- Upright in the cage of a self-driven trailer wash cart. It joins the cage's level rear part to its sloping front part.
- Datum: the cage's underside. A 2 mm closing plate lies flush there, and another finishes flush 412.7 mm above it.
- All members that meet it are 50.8 mm square. On its rear face and its inner face they are centred at 25.4 and 387.3 mm; on its front face at 25.4 and 386.3 mm. On the right side one more meets the rear face at 284.1 mm.
- Nothing supports it from below; it hangs in these members.
- Load: up to 100 N sideways from the sloping member and 60 N down from valve gear.
- Wet all day, with alkaline detergent.
- 48 a year.

The members that meet this post are 50.8 mm square, so I use the same square tube: every joint is then a plain cut end against a face of about its own width, with no notching. The two closing plates take 4 mm of the 412.7 mm, which leaves a plain square-cut length of 408.7 mm.

The load hardly matters. Even 100 N at mid-height gives about 10 N m, or 3 MPa in a 1.2 mm wall. I stay with that light wall because it saves a quarter of the weight of a 1.6 mm one and can still be TIG-welded.

The material is 304, which stands the detergent without paint. The saw does all the work, and there are no holes, so once the plates are welded on no water gets inside.

The part in CadQuery (millimetres):

```python
"""Middle post. Its lower end is at z = 0, which is 2 mm above the cage's underside: the lower closing plate lies between."""

import cadquery as cq

TUBE, TUBE_R = 50.8, 3.5  # 2 in square tube
LIGHT_WALL = 1.2  # posts and rails of the cage
THIN = 2
CAP_T = THIN
ROAD_D = 406
AXLE_Z = ROAD_D / 2
PILLOW_H = 36.5
RAIL_BOTTOM = AXLE_Z + PILLOW_H
DECK = RAIL_BOTTOM + TUBE
CAGE_TOP = 703


def box_section(length, size=TUBE, wall=LIGHT_WALL, r=TUBE_R):
    """Square tube along z from 0."""
    inside = size - 2 * wall
    bore = cq.Workplane("XY").rect(inside, inside).extrude(length).edges("|Z").fillet(r - wall)
    return cq.Workplane("XY").rect(size, size).extrude(length).edges("|Z").fillet(r).cut(bore)


result = box_section(length=CAGE_TOP - 2 * CAP_T - DECK)
```
